Between the stator and the holding brake of a 60 mm square, IP67 servo motor sits a 20 mm long body section that joins the two halves, carries the brake's 1.1 N m and takes the power connector. Measured from its front face and the shaft's axis, the stator's 54.99 mm ring enters 8.5 mm and its 51.6 mm resin end reaches 16.4 mm; behind, a 50 mm brake magnet seats at 22 mm with three M3 threads on a 44 mm circle from 60° and two leads, in a sleeve grommet for a 4 mm hole, at radius 16 mm, 90°, and the next section has a 55 mm register 3.6 mm deep; each neighbour brings a 55 x 1 O-ring in a recess, which seals on this section's end face; the shaft is 16 mm. M3 body screws arrive from both ends on a 63 mm circle from 31°, with 2.5 mm dowels at 149°; the motor's M5 mounting bolts, on a 70 mm circle from 45°, are reached past the corners and need 5 mm free round their axes; the connector, on the 0° side, needs a 16.6 x 5 mm opening at 15.8 mm, 1.5 mm off centre toward 90°, for an arm that reaches in to 11.8 mm from the axis between 15.2 and 18.1 mm, four M2 threads 22 mm apart at 11 and 15.8 mm, and an earth screw inside; 50,000 a year.

Two rooms back to back suggest a ring with a wall across it. I die-cast it in A380 and turn both sides. The wall is 3 mm thick, from 19 to 22 mm, which leaves about 2.6 mm in front of it for leads behind the resin. The magnet's three screws have their heads in that gap too, so they are button heads, 1.65 mm high, with about 1 mm left over them; a 3 mm cap head would hit the resin.

The front bore is 55 mm and 9 mm deep for the stator's ring. At the rear a 54.99 mm spigot, 3 mm long, centres the next section, and its inside, 50.15 mm, centres the magnet.

The body screws' holes run right through and are tapped 8.5 mm from each end, so one row of holes serves both halves. The M2 threads are blind, because a through hole would let water past the connector's gasket. A collar 4.5 mm high round the shaft's hole keeps loose leads off the shaft. The earth screw has a spot-faced boss free of paint, and the brake leads have a 4 mm hole.

CAD program (build123d, mm):

```python
"""Middle bracket. Its front face is on z = 0 and +z runs to the rear; a size that ends in _Z is a depth behind the motor's mounting face, which lies 32 mm before that front face."""

import functools
import math
from build123d import *

BODY = 60
MOUNT_CIRCLE = 70
MOUNT_ANGLE = 45
BRACKET_Z = 32
HOUSING_Z = 52
BRACKET_L = HOUSING_Z - BRACKET_Z
HOLLOW_R, EDGE_R = 5, 1.5  # corner hollows about the mounting holes, and their edges
SCREW_CIRCLE, SCREW_OFFSET = 63, 14
TIE_ANGLE, COVER_ANGLE = MOUNT_ANGLE - SCREW_OFFSET, MOUNT_ANGLE + SCREW_OFFSET
M3_CLEAR = 3.4
M3_CORE = 2.5
M2_CORE = 1.6
STOCK, LEAD_IN = 0.5, 0.4  # machining stock on castings; chamfer at seats
LONG_DRAFT = 0.5
INNER_DRAFT = 2
REGISTER_D = 55
SPIGOT_D = 54.99
SPIGOT_L = 3
DOWEL_FIT = 2.48
DOWEL_HOLE_DEPTH = 4.5
TIE_THREAD = 8.5
ROOT_R = 0.6
BRACKET_BORE_L, BRACKET_ROOM_D, BULKHEAD_Z, BULKHEAD_HOLE = 9, 52.8, 51, 18
GUARD_D, GUARD_H = 21.2, 4.5  # a collar that keeps the leads off the shaft
EARTH_AT = 14.4
EARTH_ANGLE = 270
EARTH_BOSS_D = 6.4
EARTH_BOSS_H = 1
SPOT_D = 7
BRAKE_LEAD_AT, BRAKE_LEAD_ANGLE, BRAKE_LEAD_HOLE = 16, 90, 4
BRAKE_D = 50
BRAKE_CIRCLE = 44
YOKE_PLAY = 0.15
YOKE_Z = 54
YOKE_SCREW_ANGLE = 60
POWER_Y = 1.5
POWER_PINS_Z = 47.8
POWER_WINDOW = (16.6, 5)
POWER_WINDOW_R = 2
POWER_SCREWS = 22
POWER_SCREW_Z = 43
POWER_THREAD = 3.6
POWER_DRILL = 4.3


def polar(radius, angle):
    return radius * math.cos(math.radians(angle)), radius * math.sin(math.radians(angle))


def spots(circle, count, angle):
    """Evenly spaced points on a pitch circle."""
    return [polar(circle / 2, angle + k * 360 / count) for k in range(count)]


def slope(angle):
    return math.tan(math.radians(angle))


TIES, COVER_SCREWS = spots(SCREW_CIRCLE, 4, TIE_ANGLE), spots(SCREW_CIRCLE, 4, COVER_ANGLE)
MOUNTS = spots(MOUNT_CIRCLE, 4, MOUNT_ANGLE)
DOWEL = COVER_SCREWS[1]
YOKE_SCREWS = spots(BRAKE_CIRCLE, 3, YOKE_SCREW_ANGLE)
EARTH, BRAKE_LEAD = polar(EARTH_AT, EARTH_ANGLE), polar(BRAKE_LEAD_AT, BRAKE_LEAD_ANGLE)
POWER_SCREW_YS = [POWER_Y + side * POWER_SCREWS / 2 for side in (-1, 1)]
POWER_THREADS = [(y, z) for z in (POWER_SCREW_Z, POWER_PINS_Z) for y in POWER_SCREW_YS]


def half_section(*points):
    """The half section of a round feature, from (diameter, z) corners."""
    with BuildSketch(Plane.XZ) as section:
        with BuildLine():
            Polyline([(d / 2, z) for d, z in points], close=True)
        make_face()
    return section.sketch


def circles(places, d, z):
    with BuildSketch(Plane.XY.offset(z)) as sketch:
        with Locations(*places):
            Circle(d / 2)
    return sketch.sketch


def body_outline(width, z, hollow=HOLLOW_R):
    """The square body with its corners hollowed for the mounting bolts."""
    reach = BODY / 3
    with BuildSketch(Plane.XY.offset(z)) as sketch:
        Rectangle(width, width)
        pitch = 2 * (MOUNTS[0][0] - hollow) + reach
        with GridLocations(pitch, pitch, 2, 2):
            RectangleRounded(reach, reach, hollow, mode=Mode.SUBTRACT)
        fillet([v for v in sketch.vertices() if max(abs(v.X), abs(v.Y)) > width / 2 - 0.01], EDGE_R)
    return sketch.sketch


def drilled(place, z, way, d, depth, thread=None, length=0):
    """A blind hole with its drill point, from z along way (1 or -1); its thread is plain, at the major diameter."""
    mouth = [(thread, 0), (thread, length), (d, length)] if thread else [(d, 0)]
    with BuildPart() as hole:
        revolve(half_section(*[(w, z + way * h) for w, h in [(0, 0), *mouth, (d, depth), (0, depth + d / 2 * slope(20))]]), Axis.Z)
    return Pos(*place) * hole.part


def roots(builder, z, beyond=0):
    """The edges round a floor at z, outside the diameter beyond."""
    return [edge for edge in builder.edges() if all(abs((edge @ t).Z - z) < 0.001 for t in (0, 0.4, 1)) and math.hypot((edge @ 0).X, (edge @ 0).Y) > beyond / 2]


def side_plane(x, y, z, draft=0):
    """A plane on the receptacle side: its x runs across the motor, its y to the rear."""
    return Plane((x, y, z), x_dir=(0, 1, 0), z_dir=(1, 0, slope(draft)))


def spigot_section(z, length, d=SPIGOT_D):
    """Corners of a turned face at z with its chamfered spigot, from outside in."""
    return [(2 * BODY, z), (d, z), (d, z + length - LEAD_IN), (d - 2 * LEAD_IN, z + length)]


@functools.cache
def bracket_casting():
    wall, back, end = BULKHEAD_Z - BRACKET_Z, YOKE_Z - BRACKET_Z + STOCK, BRACKET_L + SPIGOT_L + STOCK
    bore, room = REGISTER_D - 2 * STOCK, BRACKET_ROOM_D - 2 * slope(INNER_DRAFT) * (wall - BRACKET_BORE_L)
    with BuildPart() as casting:
        extrude(body_outline(BODY, -STOCK), BRACKET_L + 2 * STOCK, taper=LONG_DRAFT)
        extrude(circles([(0, 0)], SPIGOT_D + 2.5 * STOCK, BRACKET_L + STOCK), SPIGOT_L, taper=INNER_DRAFT)
        revolve(half_section((0, -STOCK), (bore, -STOCK), (bore - 0.6, BRACKET_BORE_L - STOCK), (BRACKET_ROOM_D, BRACKET_BORE_L - STOCK), (room, wall),
                             (GUARD_D + 0.4, wall), (GUARD_D, wall - GUARD_H), (BULKHEAD_HOLE + 0.6, wall - GUARD_H), (BULKHEAD_HOLE, back), (0, back)), Axis.Z, mode=Mode.SUBTRACT)
        revolve(half_section((0, back), (BRAKE_D - 2 * STOCK, back), (BRAKE_D - 1.5 * STOCK, end), (0, end)), Axis.Z, mode=Mode.SUBTRACT)
        fillet(roots(casting, wall), ROOT_R)
        extrude(circles([EARTH], EARTH_BOSS_D + 0.3, wall), -EARTH_BOSS_H - STOCK, taper=4)
    return casting.part


wall, back, end, pilot = BULKHEAD_Z - BRACKET_Z, YOKE_Z - BRACKET_Z, BRACKET_L + SPIGOT_L, BRAKE_D + YOKE_PLAY
with BuildPart() as bracket:
    add(bracket_casting())
    # front face, and the register that takes the stator's end
    revolve(half_section((0, -1), (2 * BODY, -1), (2 * BODY, 0), (REGISTER_D + 0.6, 0), (REGISTER_D, 0.3), (REGISTER_D, BRACKET_BORE_L), (0, BRACKET_BORE_L)), Axis.Z, mode=Mode.SUBTRACT)
    # rear face, spigot and the seat of the brake yoke
    revolve(half_section(*spigot_section(BRACKET_L, SPIGOT_L), (pilot + 0.6, end), (pilot, end - 0.3), (pilot, back), (0, back), (0, end + 1), (2 * BODY, end + 1)), Axis.Z, mode=Mode.SUBTRACT)
    extrude(circles(TIES, M3_CORE, 0), BRACKET_L, mode=Mode.SUBTRACT)
    extrude(circles(TIES, 3, 0), TIE_THREAD, mode=Mode.SUBTRACT)
    extrude(circles(TIES, 3, BRACKET_L), -TIE_THREAD, mode=Mode.SUBTRACT)
    extrude(circles(YOKE_SCREWS, M3_CLEAR, back), wall - back, mode=Mode.SUBTRACT)
    extrude(circles([EARTH], 3, back), wall - EARTH_BOSS_H - back, mode=Mode.SUBTRACT)
    extrude(circles([BRAKE_LEAD], BRAKE_LEAD_HOLE, back), wall - back, mode=Mode.SUBTRACT)
    # the earth lug's seat is spot-faced, and stays free of paint
    extrude(circles([EARTH], SPOT_D, wall - EARTH_BOSS_H), -2 * STOCK, mode=Mode.SUBTRACT)
    add([drilled(DOWEL, z, way, DOWEL_FIT, DOWEL_HOLE_DEPTH) for z, way in ((0, 1), (BRACKET_L, -1))], mode=Mode.SUBTRACT)
    # window of the power receptacle; its threads are blind, so that no water gets past the gasket
    with BuildSketch(side_plane(BODY / 2, POWER_Y, POWER_PINS_Z - BRACKET_Z)):
        RectangleRounded(*POWER_WINDOW, POWER_WINDOW_R)
    extrude(amount=-8, mode=Mode.SUBTRACT)
    add([side_plane(BODY / 2, y, z - BRACKET_Z).location * drilled((0, 0), 0, -1, M2_CORE, POWER_DRILL, 2, POWER_THREAD) for y, z in POWER_THREADS], mode=Mode.SUBTRACT)

result = bracket.part
```
